This rail ties two upright posts in the side of a crate feeding machine's welded frame. The posts are 60 mm square, their facing sides are 855 mm apart, and the rail's axis lies in the plane of the post axes, 405 mm above the axis of the base rail. Upright corner plates, 8 mm thick and centred 18 mm outboard of that plane, are welded onto its top at both ends. People lean on it with up to 500 N from above or from the side, in a damp greenhouse, and 36 are needed a year.

The rail is a beam between two posts, with 500 N at mid-span as its worst load: 500 × 0.855 / 4 = 107 N m.

I take S235 hollow section, 60 wide, 40 high, with a 3 mm wall. The 60 mm width lies flush with both faces of the posts and gives the corner plates a seat. A height of 40 mm is enough: a load from above gives about 15 MPa, and one from the side about 12 MPa.

It is sawn square to 855 mm and welded all round, which also closes the tube against damp. It has no holes, and its section is symmetrical, so either end fits either post. Powder coating follows on the whole frame.

CAD program (CadQuery, mm):

```python
"""Mid rail."""

import cadquery as cq

TUBE, TUBE_LOW, TUBE_WALL, TUBE_CORNER = 60, 40, 3, 4
SECOND_X = -1275
THIRD_X = -360


def box_section(length, w=TUBE, h=TUBE, wall=TUBE_WALL):
    """Hollow section EN 10219, along X."""
    bore = (
        cq.Workplane("XY")
        .box(length, w - 2 * wall, h - 2 * wall)
        .edges("|X")
        .fillet(TUBE_CORNER - wall)
    )
    return cq.Workplane("XY").box(length, w, h).edges("|X").fillet(TUBE_CORNER).cut(bore)


result = box_section(THIRD_X - SECOND_X - TUBE, TUBE, TUBE_LOW)
```
